In our coater a glass sample turns at 30 rpm in high vacuum, under a plate that draws off its heat. Design that plate. Sizes are from the turning axis.

Below it:
- A 60 x 60 copper sheet on the sample's back is pressed against it with 16 N. The copper slides in from the front, 0.5 lower.
- Two rails for the sample's tray hang from it, reaching 50 out to each side and 36 to front and rear. Their M4 threads are 44 to the sides, 28 in front and behind.
- The tray must stop with its rear edge 38 behind the axis.

Above it:
- An aluminium hub with a 56 flange and a spigot 49.9 across, 1.5 long. A water-cooled 20 mm shaft is screwed into the hub, its end flush with the spigot.

A shutter's hub, 18 across, stands 91 from the axis. No gas may stay trapped. We build 30 a year.

Heat must pass from the copper to the cooled shaft, so the plate is 6061: it conducts well, and it can be welded to the aluminium hub.

A 50 mm recess, 1.5 deep, centres the hub and brings the shaft's end onto the plate itself. At 13 thick, 11.5 of metal remain there to gather heat from the copper's corners, 42 out, into the hub.

The outline, 100 x 88 with 8 mm corners, covers the rails and sweeps a radius of 63, well inside the shutter's hub. Four 4.5 holes let the rails' screws in from above. A 3 mm hole, 39.5 behind the axis, takes a pin that stops the tray at 38.

Two 2 mm holes, at the centre and 10 out, vent the shaft's end and its thread. Neither reaches the 0.05 gap round the hub's spigot, 25 out, where the full seam round the flange would trap gas, so a third 2 mm hole opens into the gap there. The lower edge has a 1 mm chamfer to lead the copper in. It is milled, and the holes near the hub's seam follow the welding, but for the third vent, whose upper end the flange covers.

CAD program (FreeCAD, mm):

```python
"""Stage plate."""

import FreeCAD as App
import Part
from FreeCAD import Vector

SIDES = (-1, 1)
CLEAR = {3: 3.4, 4: 4.5, 5: 5.5, 6: 6.6, 8: 9}
TRAY_W = 76
STAGE_T = 13
STAGE_HOLES = (88, 56)
HUB_PILOT = 50
HUB_SINK = 1.5
TRAY_LEAD = 1
SHAFT_D = 20


def grid(w, h, x=0, y=0):
    return [(x + a * w / 2, y + b * h / 2) for a in SIDES for b in SIDES]


def holes(shape, d, z0, z1, points=((0, 0),)):
    for x, y in points:
        shape = shape.cut(Part.makeCylinder(d / 2, z1 - z0, Vector(x, y, z0)))
    return shape


def slab(w, h, r, z0, z1):
    box = Part.makeBox(w, h, z1 - z0, Vector(-w / 2, -h / 2, z0))
    corners = [e for e in box.Edges if abs(e.CenterOfMass.z - (z0 + z1) / 2) < 0.01]
    return box.makeFillet(r, corners)


TRAY_STOP = (0, TRAY_W / 2 + 1.5)
STAGE_VENTS = [(0, 0), (SHAFT_D / 2, 0), (HUB_PILOT / 2, 0)]  # under the shaft's end, its thread and the gap round the hub's spigot

plate = slab(100, 88, 8, 0, STAGE_T)
plate = plate.makeChamfer(TRAY_LEAD, [e for e in plate.Edges if abs(e.CenterOfMass.z) < 0.01])
plate = holes(plate, HUB_PILOT, STAGE_T - HUB_SINK, STAGE_T)
plate = holes(plate, CLEAR[4], 0, STAGE_T, grid(*STAGE_HOLES))
plate = holes(plate, 3, 0, STAGE_T, [TRAY_STOP])
plate = holes(plate, 2, 0, STAGE_T, STAGE_VENTS)

result = plate
Part.show(result)
```
